- Carries a rubber tyre on a gearmotor's shaft; 4,000 needed a year.
- Datum: shaft axis z, tyre's middle plane z = 0, motor toward -z.
- Shaft: 3 +0/-0.05 mm, 2.5 mm over its flat. The flat runs from z = -2.2 to the tip at z = 5.3.
- Gearbox: 12 x 10 mm, front face at z = -4, with a 3.9 mm boss to z = -3.4. It stands still.
- Tyre, unstretched: two beads of 25.2 mm bore with 8.2 mm between them, and a middle ridge 2.4 mm wide of 34 mm bore.
- Nothing may reach beyond z = -10.
- Torque 28 mN m at stall; a 30 N knock across the axis.
- The wheel must come off without damage, and the tyre by hand.
- A reflective sensor may be added later on the motor side, reading 12 marks a turn near radius 12 mm.
- Humidity up to 85 %.

Because the gearbox reaches into the wheel, the hub is a cup: a drum of 26.2 mm with a 21.6 mm hollow, closed on the outside by a 2 mm web. The gearbox's corners lie within a 16 mm circle, so the turning hub clears them.

PA6 suits the bore, which has to spring. It is a D of 2.9 mm, 0.1 mm under the shaft, and a 1 mm slit through boss and web lets it open. The flat carries the torque; the grip alone holds the wheel on. Nylon swells in damp air, so the hub is moisture-conditioned before fitting.

A flange of 35 mm stretches the tyre's ridge by 1 mm. Twelve lugs on each side of it fill the 8.2 mm between the beads, and their bevelled ends help the tyre over.

Twelve teeth, 3.2 mm long, face the motor for the sensor. The mould parts at the flange, and one core forms teeth, hollow, bore and slit.

CAD program (build123d, mm):

```python
"""Wheel hub. Axis z, the rim's middle on z = 0, the teeth toward the motor at -z."""

from math import radians, tan
from build123d import *

UP = (Align.CENTER, Align.CENTER, Align.MIN)
DRAFT = 1
RIB_DRAFT = 0.6
ROOT_R = 0.4  # inside corners of mouldings
GRIP = 0.1  # the slit hub's bore is this much smaller than the shaft
RIM_D = 35
RIM_W = 8.2
RIM_FLANGE = 1.2
DRUM_D = 26.2
DRUM_BORE = 21.6
HUB_WEB = 2
HUB_TEETH = 12
TOOTH_H = 3.2
LUG_W = 3
LUG_BEVEL = 1.8
HUB_BOSS_D = 7.4
HUB_BOSS_IN = 2.2  # from the middle plane toward the motor
HUB_SLIT_W = 1
HUB_SLIT_L = 7.3
LEAD_IN = 0.4
SHAFT_D = 3
SHAFT_FLAT = 2.5


def shaft_section(under=0.0):
    """The N20's 3 mm D-shaft, flat toward -y."""
    with BuildSketch() as section:
        Circle((SHAFT_D - under) / 2)
        with Locations((0, SHAFT_D / 2 - SHAFT_FLAT + under / 2)):
            Rectangle(SHAFT_D, SHAFT_D, align=(Align.CENTER, Align.MAX), mode=Mode.SUBTRACT)
    return section.sketch


def rim_lug(way):
    """One of the lugs that hold the tyre's beads apart, on the outer (1) or inner (-1) side of the flange."""
    root, lean = DRUM_D / 2 - 1, tan(radians(2 * DRAFT))
    levels = [(RIM_FLANGE / 4, RIM_D / 2 - 0.15), (RIM_W / 2 - LUG_BEVEL, RIM_D / 2 - 0.25), (RIM_W / 2, RIM_D / 2 - LUG_BEVEL)]
    with BuildPart() as lug:
        for z, tip in levels:
            with BuildSketch(Plane.XY.offset(way * z)):
                with Locations(((root + tip) / 2, 0)):
                    Rectangle(tip - root, LUG_W - 2 * z * lean)
        loft(ruled=True)
    return lug.part


lean, half, face = tan(radians(DRAFT)), RIM_W / 2, RIM_W / 2 + HUB_WEB
drum, bore, boss, flange = DRUM_D / 2, DRUM_BORE / 2, HUB_BOSS_D / 2, RIM_FLANGE / 2
with BuildPart() as hub:
    with BuildSketch(Plane.XZ) as section:
        Polygon((0, -HUB_BOSS_IN), (boss, -HUB_BOSS_IN), (boss + (half + HUB_BOSS_IN) * lean, half), (bore - RIM_W * lean, half), (bore, -half),
                (drum - half * lean, -half), (drum, -flange), (RIM_D / 2, -flange), (RIM_D / 2, flange), (drum, flange), (drum - face * lean, face), (0, face), align=None)
        fillet(section.vertices().group_by(Axis.Y)[-2], ROOT_R)
    revolve(axis=Axis.Z)
    fillet(hub.faces().sort_by(Axis.Z)[-1].edges(), 0.5)
    inner_lug, outer_lug = rim_lug(-1), rim_lug(1)
    with PolarLocations(0, HUB_TEETH):
        add(inner_lug)
    with PolarLocations(0, HUB_TEETH, start_angle=180 / HUB_TEETH):
        add(outer_lug)
    with BuildSketch(Plane.XY.offset(-half)):
        with PolarLocations((drum + bore) / 2 - 0.05, HUB_TEETH):
            Rectangle(drum - bore - 0.3, LUG_W - 0.4)
    extrude(amount=-TOOTH_H, taper=2 * DRAFT)  # encoder teeth
    extrude(shaft_section(GRIP), amount=face, both=True, mode=Mode.SUBTRACT)
    with Locations((0, 0, -HUB_BOSS_IN)):
        Cone(SHAFT_D / 2 + LEAD_IN, SHAFT_D / 2 - 2 * LEAD_IN, 3 * LEAD_IN, align=UP, mode=Mode.SUBTRACT)
    with BuildSketch(Plane.XY.offset(face)):
        with Locations((0, HUB_SLIT_L / 2)):
            SlotOverall(HUB_SLIT_L, HUB_SLIT_W, rotation=90)
    extrude(amount=-face - HUB_BOSS_IN, taper=-RIB_DRAFT, mode=Mode.SUBTRACT)  # the slit lets the boss spring over the shaft

result = hub.part
```
